Job: close the rear of an encoder against coolant and carry its cable receptacle. Datum: the mounting face, z rearward, y up from the shaft's axis; mm.

The housing offers a rim at z 25.5, 67.4 across; a land of 64.9 to z 32; a seat of 63.7 to z 43; a greased O-ring standing 64.5 across at z 36 to 38.7, in a groove of 60.5; and M2.5 threads at z 30, at 90, 210 and 330°. Inner parts up to 59 across reach z 77.2, smaller parts and wiring z 93.

The receptacle points up at z 79.75. Its 38.1 square flange has its underside at y 51.45, with M2.5 screws on a 29.4 square, a 29 tail and a 2 mm gasket to be squeezed to 1.5. A plug 24 × 5 must pass down beneath it.

M5 heads, 8.5 across on a 56 square, need a driver from behind. Limit: z 110. 0 to 60 °C, 5 g; 10,000 yearly.

A round can with a hollow tower is a moulding job at this volume: glass-filled PBT, with one slide to form the tower. The can reaches 34.8 from the axis at most, which leaves the M5 heads free, and its wall is about 2.8 behind the seat.

Moulded bores are tapered and not quite round, so the O-ring's seat is bored to 63.8 after moulding. The gland is then 1.65 deep for a 2 mm cord. The screw holes lie in a wider step of 65, so they pass the O-ring without touching it, and a 15° lead squeezes it gently into the seat. The wall at the screws is still 2.1 before countersinking.

The tower is 40.5 square and flush with the rear, at z 100. Four corner bosses take headed threaded inserts, whose 1.5 mm heads stop the flange and so set the gasket's squeeze. Four ribs centre the receptacle's tail with 0.1 to 0.2 a side. The way between them passes the plug. A recess 0.85 deep keeps the gasket in place.

The model, in CadQuery:

```python
"""Cover."""

import math
import cadquery as cq

BARREL_END = 25.5
LEAD = 0.5  # lead-in of the bored mouth, and the round on the rim
SEAT_D = 63.7  # the cover slides over it
SCREW_LAND_D, SCREW_LAND_END = 64.9, 32  # under the cover's screws, wider than the O-ring
CSK_D, CSK_LAND = 4.7, 0.15  # ISO 7046
CSK_L = 8
SCREW_ANGLES = (90, 210, 330)  # the cover's screws, from +x
COVER_SCREW_Z = 30
COVER_SCREW_HOLE = 2.7
COVER_SCREW_SUNK = 0.1
COVER_END = 100
COVER_D = 69.2  # at the mould's parting
COVER_PARTING = 27.5
COVER_RIM_D = 68.2
COVER_DRAFT = 0.8
COVER_EDGE_R = 1.2
COVER_BORE, COVER_BORE_DRAFT = 63.3, 0.7  # as moulded
COVER_SEAT_D, COVER_SEAT_L = SEAT_D + 0.1, 18  # bored true, so that the screws can't pull it out of round on the O-ring
COVER_MOUTH_D, COVER_MOUTH_END = SCREW_LAND_D + 0.1, SCREW_LAND_END + 0.3  # the screw holes lie in this step, and pass the O-ring untouched
ORING_LEAD = 15  # degrees, from that step to the seat
COVER_FLOOR_T, COVER_FLOOR_R = 3, 1
PANEL_W, PANEL_END, PANEL_STEP, PANEL_R = 48.6, 95.5, 0.2, 1.5  # the seam that the mould's slide leaves
TOWER, TOWER_R, TOWER_TOP = 40.5, 4.5, 50.8
TOWER_EDGE_R, TOWER_DRAFT = 0.5, 0.6
TOWER_ROOT = 20
TOWER_Z = COVER_END - TOWER / 2
TOWER_OPENING = 33.6
BOSS_R = 4
PILOT_RIB_W, PILOT_D = 1.8, 29.4  # four ribs centre the receptacle
INSERT_D, INSERT_L = 3.5, 5
BOSS_CORE_D, BOSS_CORE_L = 3, 20
PLATE_PITCH = 29.4
GASKET, GASKET_R = 38.5, 3.5
GASKET_SUNK, GASKET_CLEAR = 0.85, 0.2  # its recess in the tower's top


def slope(degrees):
    return math.tan(math.radians(degrees))


def polar(radius, degrees):
    return radius * math.cos(math.radians(degrees)), radius * math.sin(math.radians(degrees))


def radial(degrees, radius, z):
    """A plane that faces outward from the axis."""
    return cq.Plane((*polar(radius, degrees), z), xDir=(0, 0, 1), normal=(*polar(1, degrees), 0))


def half_section(*corners):
    """A half section from (radius, z) corners, ready to revolve."""
    return cq.Workplane("XZ").polyline(corners).close()


def rounded_rect(width, height, radius):
    return cq.Sketch().rect(width, height).vertices().fillet(radius).reset()


def cover_radius(z):
    return COVER_D / 2 - (z - COVER_PARTING) * slope(COVER_DRAFT)


ORING_LEAD_END = COVER_MOUTH_END + (COVER_MOUTH_D - COVER_SEAT_D) / 2 / slope(ORING_LEAD)
COUNTERSINK_D = CSK_D + 2 * (CSK_LAND + COVER_SCREW_SUNK)
TOWER_PLANE = cq.Plane((0, TOWER_TOP, TOWER_Z), xDir=(1, 0, 0), normal=(0, 1, 0))
GASKET_PLANE = cq.Plane((0, TOWER_TOP - GASKET_SUNK, TOWER_Z), xDir=(1, 0, 0), normal=(0, 1, 0))


def cover_room():
    """The hollow of the cover as it is moulded"""
    floor, bore, lean = COVER_END - COVER_FLOOR_T, COVER_BORE / 2, slope(COVER_BORE_DRAFT)
    mouth = bore + (COVER_MOUTH_D - COVER_SEAT_D) / 2
    section = half_section(
        (0, BARREL_END), (mouth + (COVER_MOUTH_END - BARREL_END) * lean, BARREL_END), (mouth, COVER_MOUTH_END), (bore, ORING_LEAD_END),
        (bore - (floor - ORING_LEAD_END) * lean, floor), (0, floor))
    return section.revolve().edges(">Z").fillet(COVER_FLOOR_R)


def cover_panel():
    """The patch round the tower that the slide forms."""
    cone = cq.Solid.makeCone(
        cover_radius(BARREL_END) + PANEL_STEP, cover_radius(COVER_END) + PANEL_STEP, COVER_END - BARREL_END, pnt=cq.Vector(0, 0, BARREL_END))
    return (
        cq.Workplane("ZX", origin=(0, 0, (COVER_PARTING + PANEL_END) / 2))
        .rect(PANEL_END - COVER_PARTING, PANEL_W)
        .extrude(COVER_D)
        .edges("|Y and >Z")
        .fillet(PANEL_R)
        .intersect(cq.Workplane(obj=cone))
    )


def cover_shell():
    """The cover as it leaves the mould."""
    skin = half_section(
        (0, BARREL_END), (COVER_RIM_D / 2, BARREL_END), (COVER_D / 2, COVER_PARTING), (cover_radius(COVER_END), COVER_END), (0, COVER_END))
    cover = skin.revolve().edges("<Z").fillet(LEAD).edges(">Z").fillet(COVER_EDGE_R)
    cover = cover.union(cover_panel())

    # the tower, flush with the rear and drafted on its other three sides
    spread = (TOWER_TOP - TOWER_ROOT) * slope(TOWER_DRAFT)
    top = rounded_rect(TOWER, TOWER, TOWER_R)
    root = rounded_rect(TOWER + 2 * spread, TOWER + spread, TOWER_R).moved(cq.Location((0, spread / 2, TOWER_ROOT - TOWER_TOP)))
    tower = cq.Workplane(TOWER_PLANE).placeSketch(top, root).loft(ruled=True)
    cover = cover.union(tower).faces(">Y").edges().fillet(TOWER_EDGE_R)

    # the wire way, between four bosses and four centring ribs
    opening = (
        cq.Sketch()
        .rect(TOWER_OPENING, TOWER_OPENING)
        .rarray(PLATE_PITCH + 2 * BOSS_R, PLATE_PITCH + 2 * BOSS_R, 2, 2)
        .face(rounded_rect(4 * BOSS_R, 4 * BOSS_R, BOSS_R / 1.2), mode="s")
        .reset()
        .parray((PILOT_D + BOSS_R) / 2, 0, 360, 4)
        .rect(BOSS_R, PILOT_RIB_W, mode="s")
        .reset()
    )
    outline = opening.wires().val()
    inner_end = outline.offset2D(-spread, "intersection")[0].moved(cq.Location((0, 0, TOWER_ROOT - TOWER_TOP)))
    wire_way = cq.Solid.makeLoft([outline, inner_end]).moved(TOWER_PLANE.location)
    cover = cover.cut(cq.Workplane(obj=wire_way)).cut(cover_room())

    recess = rounded_rect(GASKET + 2 * GASKET_CLEAR, GASKET + 2 * GASKET_CLEAR, GASKET_R + GASKET_CLEAR)
    cover = cover.cut(cq.Workplane(GASKET_PLANE).placeSketch(recess).extrude(GASKET_SUNK))

    # each boss takes an insert, above a drafted core
    core, lean = BOSS_CORE_D / 2, slope(TOWER_DRAFT)
    boss_hole = half_section(
        (0, -BOSS_CORE_L), (core - BOSS_CORE_L * lean, -BOSS_CORE_L), (core - INSERT_L * lean, -INSERT_L),
        (INSERT_D / 2, -INSERT_L), (INSERT_D / 2, 0), (0, 0)).revolve().val()
    boss_holes = (
        cq.Workplane(GASKET_PLANE)
        .rarray(PLATE_PITCH, PLATE_PITCH, 2, 2)
        .eachpoint(lambda loc: boss_hole.moved(loc), useLocalCoordinates=True)
    )
    return cover.cut(boss_holes)


cover = cover_shell()

# countersunk screw holes, open outward
hole, sink = COVER_SCREW_HOLE / 2, COUNTERSINK_D / 2
screw_hole = half_section(
    (0, -CSK_L), (hole, -CSK_L), (hole, hole - sink), (sink, 0), (sink, CSK_L), (0, CSK_L)).revolve().val()
for angle in SCREW_ANGLES:
    plane = radial(angle, cover_radius(COVER_SCREW_Z), COVER_SCREW_Z)
    cover = cover.cut(cq.Workplane(obj=screw_hole.moved(plane.location)))

# the bored step under the screws, the O-ring's lead and its seat
mouth, seat, end = COVER_MOUTH_D / 2, COVER_SEAT_D / 2, BARREL_END + COVER_SEAT_L
bore = half_section(
    (0, BARREL_END), (mouth + LEAD, BARREL_END), (mouth, BARREL_END + 2 * LEAD), (mouth, COVER_MOUTH_END), (seat, ORING_LEAD_END), (seat, end), (0, end))
cover = cover.cut(bore.revolve())

result = cover
```
